A quadcopter's nose camera is held between two of these, one on each side, and tilts from level to 40 degrees up. It is set by hand and must stay where it is put.

From the tilt axis, x forward and z up, in mm:
- The camera is 19 wide and weighs 5 g. It has an M2 thread in each side, on the axis. Its lens reaches x = 13 when level.
- The lower deck's top is at z = -13.8, the upper deck's underside at z = 11.2. Both are 3 thick. Beside the camera the upper deck ends at x = 3.3; between the two plates it is cut back to clear the lens.
- The decks have slots 2.7 wide: 9 long about x = -0.5 below, 4.2 long about x = -1.1 above.
- A 6 mm post stands beside it at x = -5.5, with its surface 2.75 from the camera's side.
- The lens should have some cover in a crash. 10,000 a year.

The decks already have slots, so the part can be a flat plate that stands between them on tabs and needs no screws of its own. It is routed from 2.5 mm phenolic laminate, which leaves 0.25 mm to the post. The tabs are 2.9 mm high and end just short of the decks' far faces.

A router leaves a radius in every inside corner, which would hold the shoulders off the decks. Round reliefs of 1.6 mm beside the tabs let them seat.

The tilt axis is a 2.2 mm hole, and the M2 screw clamps the camera to the plate, so friction holds the angle. There is also a curved M2 slot at a radius of 6 mm. It serves nothing here: the camera has no thread behind it, and the post leaves no room for a screw's head. It can be left out.

The front edge bulges to 14.2 mm ahead of the axis, 1.2 mm beyond the level lens. Near 28 degrees up, the lens's rim stands about 0.3 mm proud of it. The bulge covers only the lens's upper half: below the axis the edge falls back, and the level lens's lower rim stands about 7 mm ahead of it.

CAD program (CadQuery, mm):

```python
"""Camera plate. Lies flat: x forward, y up from the lower deck's top; the tilt axis is at (74.5, 13.8)."""

import math
import cadquery as cq

SKID_T = 2
DECK_T = 3
CHEEK_T = 2.5
DECK_GAP = 25
M2_CLEAR = 2.2
Z_BOTTOM = SKID_T  # the lower deck's underside; a 2 mm skid plate lies beneath it
Z_FLOOR = Z_BOTTOM + DECK_T
CAMERA_X = 74.5
CAMERA_Z = Z_FLOOR + 13.8
CHEEK_BACK = 65
CHEEK_FRONT = [(82.3, 0, 0.5), (83, 2.5, 1), (80.3, 8, 1.2), (81.5, 10.3, 1.2), (88, 14.5, 1), (88.8, 17.8, 1.5), (84.5, 24, 10), (78.1, 28, 0.5)]  # x, height over the deck
TOP_TAB, BOTTOM_TAB, TAB_H = (73.4, 3.2), (74, 8), 2.9  # middle and length
RELIEF_D = 1.6
TILT_SLOT_R, TILT_SLOT_FROM, TILT_SLOT_ARC = 6, 180, 50


def rounded(corners):
    """A polygon whose corners are rounded, each by its own radius; the first corner is sharp."""
    points = [cq.Vector(x, y) for x, y, _ in corners]
    here = points[0]
    outline = cq.Workplane("XY").moveTo(here.x, here.y)
    for before, at, after, (_, _, r) in zip(points, points[1:], points[2:] + points[:1], corners[1:]):
        a, b = (at - before).normalized(), (after - at).normalized()
        half = a.getAngle(b) / 2
        setback = r * math.tan(half)
        start, end = at - a * setback, at + b * setback
        if (start - here).Length > 1e-6:
            outline = outline.lineTo(start.x, start.y)
        if r > 0:
            middle = at + (b - a).normalized() * (r / math.cos(half) - r)
            outline = outline.threePointArc(middle, end)
        here = end
    return outline.close()


def polar(r, angle):
    return r * math.cos(math.radians(angle)), r * math.sin(math.radians(angle))


pivot, step = (CAMERA_X, CAMERA_Z - Z_FLOOR), CHEEK_FRONT[-1][0]
relief = RELIEF_D / 2
bottom_back, bottom_front = BOTTOM_TAB[0] - BOTTOM_TAB[1] / 2, BOTTOM_TAB[0] + BOTTOM_TAB[1] / 2
top_back, top_front = TOP_TAB[0] - TOP_TAB[1] / 2, TOP_TAB[0] + TOP_TAB[1] / 2

# the outline, with the tabs and the round reliefs beside them
plate = rounded([
    (bottom_back, -TAB_H, 0),
    (bottom_front, -TAB_H, 0),
    (bottom_front, relief, relief),
    (bottom_front + RELIEF_D, relief, relief),
    (bottom_front + RELIEF_D, 0, 0),
    *CHEEK_FRONT,
    (step, DECK_GAP - relief, relief),
    (top_front, DECK_GAP - relief, relief),
    (top_front, DECK_GAP + TAB_H, 0),
    (top_back, DECK_GAP + TAB_H, 0),
    (top_back, DECK_GAP - relief, relief),
    (top_back - RELIEF_D, DECK_GAP - relief, relief),
    (top_back - RELIEF_D, DECK_GAP, 0),
    (CHEEK_BACK, DECK_GAP, 1),
    (CHEEK_BACK, 0, 1),
    (bottom_back - RELIEF_D, 0, 0),
    (bottom_back - RELIEF_D, relief, relief),
    (bottom_back, relief, relief),
]).extrude(CHEEK_T)

# the pivot hole and the tilt slot around it
inner, outer = TILT_SLOT_R - M2_CLEAR / 2, TILT_SLOT_R + M2_CLEAR / 2
slot_mid, slot_end = TILT_SLOT_FROM + TILT_SLOT_ARC / 2, TILT_SLOT_FROM + TILT_SLOT_ARC
holes = (
    cq.Workplane("XY", origin=(*pivot, 0))
    .circle(M2_CLEAR / 2)
    .moveTo(*polar(outer, TILT_SLOT_FROM))
    .threePointArc(polar(outer, slot_mid), polar(outer, slot_end))
    .tangentArcPoint(polar(inner, slot_end), relative=False)
    .threePointArc(polar(inner, slot_mid), polar(inner, TILT_SLOT_FROM))
    .tangentArcPoint(polar(outer, TILT_SLOT_FROM), relative=False)
    .close()
    .extrude(CHEEK_T)
)

result = plate.cut(holes)
```
